Operators watch wet coating through the door of a spray cabinet. The pane has to survive careless tenants.

- Door frame: flat metal with an opening of 700 x 810 mm, corner radius 20 mm. The pane goes on its inner side.
- On that side, handle screws with 9.5 mm heads are centred 23 mm outside the opening's right edge.
- The shut door brings the pane into a wall opening of 770 x 880 mm, concentric with the frame's. It must not touch the wall.
- Knocks from tools and trolleys; no splinters.
- Alcohol splashes and daily wiping with alcohol.
- Slight suction in the chamber, 20 Pa or a little more.
- Nothing may catch ink or need sealing within the view.
- One to a machine; 100 yearly.

Knocks rule out glass, and acrylic crazes when it is wiped with alcohol. Polycarbonate stands both better, so the pane is 4 mm PC sheet, routed to shape.

It measures 730 x 840 mm and laps the frame by 15 mm all round, enough for a band of elastic glazing tape. The tape seals, lets the plastic expand more than the metal, and needs no holes, which is where a plastic pane would crack first. The pane weighs 0.73 x 0.84 x 0.004 x 1200 = 2.9 kg. That is 29 N on some 45,000 mm² of tape, a very low stress.

A wider lap would run into the handle's screws: at 15 mm there is 3.25 mm left to their heads. In the wall's opening the pane keeps 20 mm on every side. The corners are rounded to 20 mm, like the frame's, so nothing sharp is left when the door stands open.

The part in CadQuery (millimetres):

```python
"""Door pane."""

import cadquery as cq

DOOR_GAP = ((-500, 270), (145, 1025))
DOOR_LAP = 15
DOOR_BORDER = 50
PANE_T, PANE_LAP, WINDOW_R = 4, 15, 20


def grown(span, by):
    return span[0] - by, span[1] + by


DOOR_WINDOW = [grown(span, DOOR_LAP - DOOR_BORDER) for span in DOOR_GAP]
window = DOOR_WINDOW

glazing = (
    cq.Workplane("XY")
    .rect(*(span[1] - span[0] + 2 * PANE_LAP for span in window))
    .extrude(PANE_T)
    .edges("|Z")
    .fillet(WINDOW_R)
)

result = glazing
```
